The frame of a tractor-mounted sprayer needs a post at each front corner. Heights count from the top of the base rail, on which the post stands.

A cross beam rests on the post, its underside at 495 mm. Rail and beam are both 40 mm wide. A 40 mm square bearer meets the post's rear face, centred at 360 mm, and braces it backward.

When the full sprayer bounces on the hitch, the top link pulls forward. Each post's share is 5.8 kN, acting at 440 mm height and brought in through the cross beam. The frame is washed often and stands in spray. Six posts a year are enough.

Everything the post meets is 40 mm wide, so a 40 mm square tube gives flush faces and straight weld seams on all sides. It is S235 stock with a 3 mm wall, sawn square to 495 mm. No holes are needed.

The pull bends the post between the cross beam and the bearer. Its line of action lies 60 mm above the bearer's top edge and 55 mm below the beam. The largest moment is therefore 5.8 kN × 60 mm = 0.35 kN·m. With its rounded corners, the tube has a section modulus of 4,860 mm³, which gives 72 MPa, under a third of yield for S235. A stronger steel would add nothing here.

A closed tube also resists the twist from the beam and leaves no ledge outside where spray can dry. With the ends welded to the rail and the beam, its inside is covered.

CAD program (CadQuery, mm):

```python
"""Front upright."""

import cadquery as cq

TUBE = 40
TUBE_WALL = 3
BELT_Z = 535


def square_tube(size, wall, length):
    inner = size - 2 * wall
    outside = cq.Workplane("XY").rect(size, size).extrude(length / 2, both=True).edges("|Z").fillet(wall + 1)
    inside = cq.Workplane("XY").rect(inner, inner).extrude(length / 2, both=True).edges("|Z").fillet(1)
    return outside.cut(inside)


result = square_tube(TUBE, TUBE_WALL, BELT_Z - TUBE)
```
